Under a turntable's girder, this part gives a removable wheel unit a true seat; the unit's top plate is 620 x 280 mm and, from its centre, has 24 mm holes for M20 bolts at 275 mm lengthways and 95 mm crossways each way, and 16 mm dowels at 275 mm on the long centre line. The girder's bottom flange is 430 mm wide and crosses the seat at 53.5 degrees to its length, so some bolts fall outside the flange, and bolts can only be entered from below. The wheel presses up with as much as 96 kN, shims go between the faces, the deck is too large for any machine in the shop, and 240 are needed a year.

A seat on a welded deck can't be machined in place here, so the flat face has to arrive with the part. I cut it from one-inch S355 plate and face it to 25 mm before welding. Shims correct what the weld then pulls.

The outline repeats the unit's top, 620 x 280 mm with 15 mm corners, so all four bolts have steel above them even where the flange has ended.

Thickness comes from the bolts. They enter from below with no nut, and 25 mm allows 1.25 diameters of M20 thread. It also stiffens the corners that reach past the flange. The wheel's force presses the faces together, so the bolts are pulled hard only by their own tightening.

The threads are tapped before welding, while all four holes are open at both ends. Afterwards the flange closes two of them, and a tap would stop about 5 mm short of full depth. The unit's 24 mm holes leave each bolt 2 mm every way for what the weld shifts. The two 16 mm H7 dowel holes are reamed last, together with the wheel unit's top.

The part in CadQuery (millimetres):

```python
"""Wheel pad. Faced before welding, as no machine takes the whole deck; the shims take up what welding leaves"""

import cadquery as cq

FACED_T = 25  # one-inch plate after facing
BRACKET_W = 280
PAD_L = 620
PAD_BOLT_X = 275
PAD_BOLT_Z = 95
DOWEL_D = 16
PAD_BOLTS = [(x, z) for x in (-PAD_BOLT_X, PAD_BOLT_X) for z in (-PAD_BOLT_Z, PAD_BOLT_Z)]
PAD_DOWELS = [(-PAD_BOLT_X, 0), (PAD_BOLT_X, 0)]
thickness = FACED_T
bolt_d = 20

plate = (
    cq.Workplane("XY")
    .rect(PAD_L, BRACKET_W)
    .extrude(thickness)
    .edges("|Z")
    .fillet(15)
)
plate = (
    plate.faces(">Z")
    .workplane(origin=(0, 0, thickness))
    .pushPoints(PAD_BOLTS)
    .hole(bolt_d)
)
plate = (
    plate.faces(">Z")
    .workplane(origin=(0, 0, thickness))
    .pushPoints(PAD_DOWELS)
    .hole(DOWEL_D)  # H7
)

result = plate
```
